This piece turns with a toy robot's right thigh and passes its swing to arm and other leg. Datum: hip axis; x runs outward from the robot's middle. Sizes in mm.

- Hip shaft: 5 dia steel, on the axis.
- Pelvis wall: 13.2 bore, x 17.7 to 19.3; the crank must not pull out through it. Its front and rear halves part at the hip axis, and close round the journal once the motor lead is through.
- Thigh pad: at x 19.9, with 2 mm screws 4.6 ahead and behind, reaching 4 in, and a 2.7 locating hole 4.6 below.
- Arm link: acetal, eye 3.15, x 10.1 to 12.7, 12.5 ahead; 6.8 N. A pelvis rib at x 9.8 keeps it on its pin.
- Rocker: acetal, 4 mm ball at x 14.2, 11.5 behind; 11 N up or down. It slides slightly as the leg swings ±12°.
- Motor lead: a 4.15 × 3.2 plug must pass, centred 5.3 above the axis.
- Indoor use, no greasing by the user.
- 100,000 a year.

One acetal moulding does all of this, because acetal slides dry on steel and ABS. Arm link and rocker are acetal too, and dry acetal on acetal squeaks and wears: the pin and the fork must get a dab of plastics-safe PAO grease at the factory. All features draw along the hip axis.

The base is a 2.4 mm plate at x 13 to 15.4. A 15 mm flange outside it can't pass the pelvis bore. From there a 13 mm journal runs out to the thigh pad. A 2.6 mm peg sets the angle, and two cored holes take the screws.

Ahead, a 3 mm pin carries the arm link: 6.8 N × 1.6 mm on its section is about 4 MPa. Behind, a 4.15 mm fork takes the ball with 0.15 mm of play, and its mouth flares so the ball finds its way in at assembly. Each prong is 3.1 mm high. At 11 N and 2.5 mm of lever it sees about 7 MPa.

The lead's way is a 4.8 mm notch, open at the top, so the wires lie in it after the plug has passed. It starts 3.5 mm above the axis and leaves about 0.8 mm of wall over the shaft bore.

The part in build123d (millimetres):

```python
"""Hip crank right, about the hip axis; -y is ahead and z is up.

It is drawn as the left one, with x outward, and then mirrored, so in the result outward is -x."""

import math
from functools import cache
from typing import NamedTuple
from build123d import *

DRAFT = 0.7  # degrees on bosses, ribs and bores
RUN = 0.15  # play of a moulded journal or spigot
PIVOT_PLAY = 0.1
PIN, HIP_PIN = 3, 5  # pivot pins, and the two shafts across the pelvis
PEG = 2.6


class Screw(NamedTuple):
    size: float
    length: float
    head: float
    pilot: float
    boss: float
    well: float


SMALL = Screw(2.0, 6, 3.8, 1.62, 4.0, 4.3)
THIGH_X = 29.5
THIGH_FACE = 9.6  # the thigh's pad lies this far inward of THIGH_X
HIP_HUB = 13
HIP_BOLT_RADIUS = 4.6
HIP_BOLTS, HIP_PEG = [(HIP_BOLT_RADIUS, 0), (-HIP_BOLT_RADIUS, 0)], (0, -HIP_BOLT_RADIUS)
HIP_WINDOW = (4.8, 3.5, 7.1)  # wide, from and to above the hip: the motor lead's plug passes
ARM_LINK_X = 11.4
ARM_LINK_THICK = 2.6
HIP_CRANK_X, HIP_CRANK_THICK, HIP_THROW, FORK_PRONG = 13, 2.4, 12.5, 3.2
ROCKER_Y = 11.5
ROCKER_BALL = 4
X, Y, Z = Vector(1, 0, 0), Vector(0, 1, 0), Vector(0, 0, 1)


def cos(angle):
    return math.cos(math.radians(angle))


def tan(angle):
    return math.tan(math.radians(angle))


def spot(axis, at, height):
    """A point given by its two other coordinates, in the order x, y, z, and its height along axis."""
    first, second = [v for v in (X, Y, Z) if not v.dot(axis)]
    return first * at[0] + second * at[1] + axis * height


def turned(axis, at, *steps):
    """A body of revolution through steps (height along axis, diameter)."""
    side = spot(axis, (1, 0), 0)
    points = [spot(axis, at, h) + side * (d / 2) for h, d in [(steps[0][0], 0), *steps, (steps[-1][0], 0)]]
    return Solid.revolve(Face(Wire.make_polygon(points)), 360, Axis(spot(axis, at, 0), axis))


def post(axis, at, diameter, start, end, draft=0.0):
    """A round post of that diameter at start, which widens toward end by draft."""
    return turned(axis, at, (start, diameter), (end, diameter + 2 * abs(end - start) * tan(draft)))


def outline(axis, corners, height, grow=0.0):
    """A closed outline through corners (a, b) or (a, b, radius), moved outward by grow."""
    flat = [Vector(c[0], c[1]) for c in corners]
    turn = math.copysign(1, sum(p.cross(q).Z for p, q in zip(flat, flat[1:] + flat[:1])))
    marks = []
    for k, corner in enumerate(corners):
        into, out = (flat[k] - flat[k - 1]).normalized(), (flat[(k + 1) % len(flat)] - flat[k]).normalized()
        point = flat[k] + (into + out).cross(Z) * (turn * grow / (1 + into.dot(out)))
        if len(corner) > 2 and corner[2]:
            radius = max(corner[2] + grow * math.copysign(1, turn * into.cross(out).Z), 0.1)
            half = into.get_angle(out) / 2
            back, inward = radius * tan(half), (out - into).normalized()
            marks.append([point - into * back, point + inward * (radius / cos(half) - radius), point + out * back])
        else:
            marks.append([point])
    marks = [[spot(axis, (p.X, p.Y), height) for p in mark] for mark in marks]
    edges = []
    for mark, following in zip(marks, marks[1:] + marks[:1]):
        if len(mark) == 3:
            edges.append(Edge.make_three_point_arc(*mark))
        if (following[0] - mark[-1]).length > 1e-6:
            edges.append(Edge.make_line(mark[-1], following[0]))
    return Wire(edges)


def slab(axis, corners, start, end, draft=0.0, grow=0.0):
    """An outline extruded from start to end, widening by draft."""
    if not draft:
        return Solid.extrude(Face(outline(axis, corners, start, grow)), axis * (end - start))
    return Solid.make_loft([outline(axis, corners, start, grow), outline(axis, corners, end, grow + abs(end - start) * tan(draft))], ruled=True)


def oblong(a0, a1, b0, b1, radius=0):
    return [(a0, b0, radius), (a1, b0, radius), (a1, b1, radius), (a0, b1, radius)]


def cut(*tools):
    add(list(tools), mode=Mode.SUBTRACT)


@cache
def make_hip_crank_left():
    """Screwed to the thigh, it is the hip's journal; its pin drives the arm link, its flared fork the rocker, and the motor lead lies in its notch."""
    outside, face = HIP_CRANK_X + HIP_CRANK_THICK, THIGH_X - THIGH_FACE
    gap, link = ROCKER_BALL + RUN, ARM_LINK_X - ARM_LINK_THICK / 2
    wide, low, _ = HIP_WINDOW
    with BuildPart() as crank:
        with BuildSketch(Plane.YZ.offset(HIP_CRANK_X)):
            Circle(HIP_HUB / 2 + 1)
            SlotCenterPoint((-HIP_THROW / 2, 0), (-HIP_THROW, 0), 5.4)
            with Locations((ROCKER_Y / 2 + 1.2, 0)):
                RectangleRounded(ROCKER_Y + 2.4, ROCKER_BALL + 2 * FORK_PRONG, 2)
            with Locations((ROCKER_Y + 2, 0)):
                SlotOverall(ROCKER_BALL + 5, gap, mode=Mode.SUBTRACT)
            with Locations((ROCKER_Y + 0.5, 0)):
                Polygon((0, -gap / 2), (3, -gap / 2 - 0.8), (3, gap / 2 + 0.8), (0, gap / 2), align=None, mode=Mode.SUBTRACT)
        extrude(amount=HIP_CRANK_THICK)
        add(turned(X, (0, 0), (outside, HIP_HUB + 2), (17.2, HIP_HUB + 1.9), (17.2, HIP_HUB), (face, HIP_HUB - 0.06)))
        add(turned(X, (-HIP_THROW, 0), (link, PIN - 0.5), (link + 0.25, PIN), (HIP_CRANK_X, PIN)))
        add(turned(X, HIP_PEG, (face, PEG), (face + 1.3, PEG), (face + 1.6, PEG - 0.5)))
        cut(*(post(X, at, SMALL.pilot - 0.1, HIP_CRANK_X - 1, face, 0.6) for at in HIP_BOLTS))
        cut(turned(X, (0, 0), (HIP_CRANK_X, HIP_PIN + 0.7), (HIP_CRANK_X + 0.3, HIP_PIN + PIVOT_PLAY), (face, HIP_PIN + PIVOT_PLAY + 0.12)))
        cut(slab(X, oblong(-wide / 2, wide / 2, low, 12, 0.5), HIP_CRANK_X - 1, face + 1, DRAFT), post(X, HIP_PEG, 2, face - 1.6, HIP_CRANK_X - 1, DRAFT))
    return crank.part


part = make_hip_crank_left()

with BuildPart() as other:
    add(mirror(part, Plane.YZ, mode=Mode.PRIVATE))

result = other.part
```
